The collimator of an X-ray tube must swivel by hand about the beam, 45° each way, with a catch every 15°. Design the fixed ring that it turns on.

Zero is the tube's port face, Ø110 mm, 95 mm in front of the focal spot, with a 48 mm beam opening and four M6 threads on a 92 mm circle. The collimator's neck is Ø96 mm outside and has a 72 mm bore that runs from 8 to 33 mm out. Three M6 set screws point inward through it at 20 mm, and a ball plunger with a 3.5 mm ball at 12.5 mm, midway between two of the port's threads when the collimator is straight. Opposite the plunger the neck has a cut-out, up to 14.5 mm out, that lets a 6 mm pin at 46 mm radius pass 45° each way.

The collimator weighs 9 kg, centred 126 mm out, and may carry 5 kg at 210 mm. It must not come off in any position. 120 a year.

With the beam level the ring carries 9.81 × (9 × 0.126 + 5 × 0.21) = 21 N m, on a sliding fit that gets used daily. I turn it from thick-walled S235 tube and zinc it; steel wears better than aluminium under screw tips and a ball.

A flange of 108 × 8 mm takes four countersunk M6 screws, so nothing stands in the neck's way. The spigot is 71.9 mm in the 72 mm bore and reaches 30 mm out, which gives 22 mm of guidance. The bore follows the beam, which spreads from the focal spot: past the 48 mm opening it is 48 × 125 / 95 = 63 mm wide at the ring's end. A straight 50 mm bore would leave a circle of about 400 mm at 1 m, where the port alone gives 505 mm. So the bore widens evenly from 50 mm at the port to 64 mm at its end, and the ring cuts nothing off.

The set screws run in a groove 6.4 mm wide and 3 mm deep. Its walls hold the collimator even if the screws don't touch the floor, and about 2.5 mm of steel remain under it, in which the 21 N m make a bending stress of only 3 N/mm²; a groove of 4 mm would leave 1.5 mm. But screws that press on nothing can work out, and then the collimator falls, so all three go in with medium threadlocker, their tips just off the floor.

Seven dimples of 2.9 mm, 15° apart, catch the ball. They lie between flange and groove. A 6 mm pin pressed into the flange ends the turn.

CAD program (build123d, mm):

```python
"""Port ring. Screwed to the tube's port. The collimator swivels on it: three screws run in the groove, a ball drops into the dimples, and a pin ends the turn."""

import math
from build123d import *

X, Y, Z = Vector(1, 0, 0), Vector(0, 1, 0), Vector(0, 0, 1)
CUT = Mode.SUBTRACT
CLEAR = {3: 3.4, 4: 4.5, 5: 5.5, 6: 6.6, 8: 9, 10: 11, 12: 13.5}  # ISO 273 medium
PIN_TIGHT = 0.03
DOWEL_D = 6
PORT_PCD = 92
NECK_BORE = 72
NECK_GROOVE = 3
SWIVEL, SWIVEL_STEP, SWIVEL_PIN_R, SWIVEL_DETENT_Z = 45, 15, 46, 12.5  # the collimator's turn to each side


def at(point, z_dir=Z, x_dir=None):
    """A place at point, with its z along z_dir."""
    z_dir = Vector(z_dir).normalized()
    return Location(Plane(Vector(point), x_dir or (Y if abs(z_dir.X) > 0.9 else X), z_dir))


def circle_of(diameter, count=4, first=45):
    """Points on a pitch circle."""
    turns = [math.radians(first + 360 * k / count) for k in range(count)]
    return [(diameter / 2 * math.cos(t), diameter / 2 * math.sin(t)) for t in turns]


def lifted(points, z):
    return [(*p, z) for p in points]


def sketch(plane, corners):
    """An outline through corners (u, v) or (u, v, radius)."""
    with BuildSketch(plane) as outline:
        with BuildLine():
            Polyline(*[c[:2] for c in corners], close=True)
        make_face()
        for radius in {c[2] for c in corners if len(c) > 2 and c[2]}:
            spots = [c[:2] for c in corners if len(c) > 2 and c[2] == radius]
            fillet([v for v in outline.vertices() if any(math.dist((v.X, v.Y), s) < 1e-4 for s in spots)], radius)
    return outline.sketch


def rods(d, points, way, length, mode=Mode.ADD):
    with Locations(*[at(p, way) for p in points]):
        Cylinder(d / 2, length, align=(Align.CENTER, Align.CENTER, Align.MIN), mode=mode)


def holes(d, points, way, depth):
    rods(d, points, way, depth, CUT)


def sunk(m, points, way, depth, over=0):
    """Through holes for ISO 10642 countersunk screws; the cone may begin over the head."""
    holes(CLEAR[m], points, way, depth)
    with Locations(*[at(p, way) * Pos(0, 0, -over) for p in points]):
        Cone(1.12 * m + over, m / 2, 0.62 * m + over, align=(Align.CENTER, Align.CENTER, Align.MIN), mode=CUT)


def turned(corners, mode=Mode.ADD):
    """A half section (r, z) revolved about z."""
    revolve(sketch(Plane.XZ, corners), Axis.Z, mode=mode)


def facing(angle, radius, z, side=0):
    return (Rot(0, 0, angle) * Pos(radius, side, z)).position


def port_ring_section():
    """Its bore widens with the beam, from 50 to 64."""
    r = NECK_BORE / 2 - 0.05
    return [(25.5, 0), (53.5, 0), (54, 0.5), (54, 7.5), (53.5, 8), (r, 8), (r, 16.8), (r - NECK_GROOVE, 16.8), (r - NECK_GROOVE, 23.2), (r, 23.2), (r, 29), (r - 1, 30), (32.5, 30), (32, 29.5), (25, 0.5)]


with BuildPart() as part:
    turned(port_ring_section())
    sunk(6, lifted(circle_of(PORT_PCD), 8), -Z, 8)
    holes(DOWEL_D - PIN_TIGHT, [(-SWIVEL_PIN_R, 0, 0)], Z, 8)
    for angle in range(-SWIVEL, SWIVEL + 1, SWIVEL_STEP):
        holes(2.9, [facing(angle, NECK_BORE / 2, SWIVEL_DETENT_Z)], -facing(angle, 1, 0), 3)

result = part.part
```
